- Centres the free end of a fixed, anodised aluminium guard tube inside a robot's turning forearm.
- Datum: the floor of its seat in the aluminium forearm. The seat is 60 mm in diameter and 6 mm deep, and a 56 mm hole goes on through the floor.
- The tube is 53.975 mm outside. It is pushed in blind from the open side, and ends level with the floor.
- Just behind the seat, a sleeve of 56 mm bore spins round the tube. The tube's end must stay within 0.3 mm of the axis.
- Motion: the forearm turns ±200° round the still tube, at up to 470°/s. The load is a few newtons from the cables.
- No grease, as cables pass close by; some dust.
- 80 needed yearly.

Acetal runs dry on anodised aluminium, and the rubbing speed is low: π × 54 × 470/360 = 0.22 m/s. At 80 a year the ring is simply turned from rod.

The outside is 60.08 mm, a press fit of 0.08 mm in the seat, so the bush turns with the forearm and needs no other fixing. The bore is 54.2 mm before pressing. That gives the tube at most 0.11 mm a side, and a little less once the press fit has closed the ring. The tube therefore keeps about 0.9 of its 1.0 mm gap to the spinning sleeve.

The width fills the 6 mm seat. At the open side the bore flares to 56.2 mm over 1 mm, to catch a tube end that nobody can see. The outer edge at the other end has a 0.5 mm chamfer to start it in the seat.

The model, in build123d:

```python
"""R tube bush. It turns round the far end of the guard tube, and keeps that within 0.2 of the axis, which leaves at least 0.8 a side to the spinning sleeve.
z = 0 is the face at the open side of the seat; the seat's floor lies at z = 6."""

import math
from build123d import *

TIGHT = 0.04
R_BUSH = (54.2, 60, 6)


def outline(points):
    """A face through the corners (u, v) or (u, v, radius)."""
    turns = []
    for before, here, after in zip(points[-1:] + points[:-1], points, points[1:] + points[:1]):
        corner, radius = Vector(*here[:2]), here[2] if len(here) > 2 else 0
        back, on = (Vector(*before[:2]) - corner).normalized(), (Vector(*after[:2]) - corner).normalized()
        half = math.radians(back.get_angle(on)) / 2
        leg = radius / math.tan(half)
        turns.append([corner + back * leg, corner + (back + on).normalized() * (radius / math.sin(half) - radius), corner + on * leg] if radius else [corner])
    edges = []
    for turn, following in zip(turns, turns[1:] + turns[:1]):
        if len(turn) == 3:
            edges.append(Edge.make_three_point_arc(*turn))
        if (turn[-1] - following[0]).length > 1e-6:
            edges.append(Edge.make_line(turn[-1], following[0]))
    return Face(Wire(edges))


def revolved(profile, frame=Location()):
    """A round body from its (diameter, height) corners."""
    return Solid.revolve(Plane.XZ * outline([(p[0] / 2, *p[1:]) for p in profile]), 360, Axis.Z).moved(frame)


def round_piece(profile):
    with BuildPart() as piece:
        add(revolved(profile))
    return piece.part


hole, outer, wide = R_BUSH[0], R_BUSH[1] + 2 * TIGHT, R_BUSH[2]

result = round_piece([(hole + 2, 0), (outer, 0), (outer, wide - 0.5), (outer - 1, wide), (hole, wide), (hole, 1)])
```
